- One sheet of a servo motor's stator iron. Nine equal 40° segments close into a ring, and each is wound before closing. Datum: motor axis, with the tooth's centre line on +X.
- Rotor: Ø23.3, six poles, up to 6,000 rpm, so the field alternates at 300 Hz.
- Housing: Ø48 bore that must grip the ring by 0.07 mm.
- Neighbouring segments must locate each other at the ±20° joints.
- Each segment is 45 mm long and must leave the press as one pack, closed by an end sheet with Ø1.2 holes.
- A moulded insulator on each end of the pack has a Ø1.35 peg at x = 21.
- Peak pull is 28 N along the gap on each tooth.
- About 1.2 million sheets a year.

At 300 Hz thick iron would heat through eddy currents, so the sheet is coated M400-50A, 0.5 mm thick, and 89 of them plus one end sheet make a pack. More than a million a year pay for a progressive die.

The tooth is 4.8 mm wide. The yoke carries half its flux to each side and is about 2.4 mm deep at the joints, half a tooth. At the bore the tooth widens to a 6.8 mm shoe, which leaves about 1.8 mm to the next shoe. That slot is too narrow for easy winding, but each tooth is wound before the ring closes.

A 1.1 mm tongue on one joint enters a 1.2 mm groove on the next. The outside is 48.07 mm across for the housing's grip.

Two half-sheared studs, at 14 and 18.5 mm from the axis, press into the sheet before with 0.02 mm of grip. A 1.5 mm hole takes the insulator's peg.

The model, in build123d:

```python
"""Stator lamination."""

from math import cos, radians, sin
from build123d import *

STATOR_D = 48
TEETH = 9
TOOTH_PITCH = 360 / TEETH
SHEET = 0.5
STUD_D, STUD_H, STUD_GRIP = 1.2, 0.25, 0.02
STATOR_STUDS = [(14, 0), (18.5, 0)]
STATOR_BORE = 24
SHRINK_FIT = 0.07  # a third of it is left with the housing at 100 C
TOOTH_W, SHOE_W, SHOE_X, YOKE_X, SLOT_R = 4.8, 6.8, 12.8, 20.3, 0.4
TONGUE_AT_R, TONGUE_D = 22.8, 1.1
PEG_X = 21
PEG_HOLE = 1.5
CORE_PLAY = 0.1
UP = (Align.CENTER, Align.CENTER, Align.MIN)


def polar(r, angle):
    return r * cos(radians(angle)), r * sin(radians(angle))


def stator_outline():
    """One tooth with its piece of the yoke; the tooth lies along +X from the motor's axis."""
    half = TOOTH_PITCH / 2
    with BuildSketch() as tooth:
        Polygon((0, 0), polar(STATOR_D, -half), polar(STATOR_D, half), align=None)
        Circle((STATOR_D + SHRINK_FIT) / 2, mode=Mode.INTERSECT)
        Rectangle(2 * YOKE_X, STATOR_D, mode=Mode.SUBTRACT)
        Rectangle(YOKE_X, TOOTH_W, align=(Align.MIN, Align.CENTER))
        Rectangle(SHOE_X, SHOE_W, align=(Align.MIN, Align.CENTER))
        Circle(STATOR_BORE / 2, mode=Mode.SUBTRACT)
        fillet([v for v in tooth.vertices() if v.X < PEG_X and 1 < abs(v.Y) < TOOTH_W], SLOT_R)
        with Locations(polar(TONGUE_AT_R, half)):
            Circle(TONGUE_D / 2)
        with Locations(polar(TONGUE_AT_R, -half)):
            Circle((TONGUE_D + CORE_PLAY) / 2, mode=Mode.SUBTRACT)
        with Locations((PEG_X, 0)):
            Circle(PEG_HOLE / 2, mode=Mode.SUBTRACT)
    return tooth.sketch


outline = stator_outline()
studs = STATOR_STUDS

with BuildPart() as sheet:
    extrude(outline, SHEET)
    with Locations(*studs):
        Cylinder((STUD_D + STUD_GRIP) / 2, SHEET + STUD_H, align=UP)
        Cylinder(STUD_D / 2, STUD_H, align=UP, mode=Mode.SUBTRACT)

result = sheet.part
```
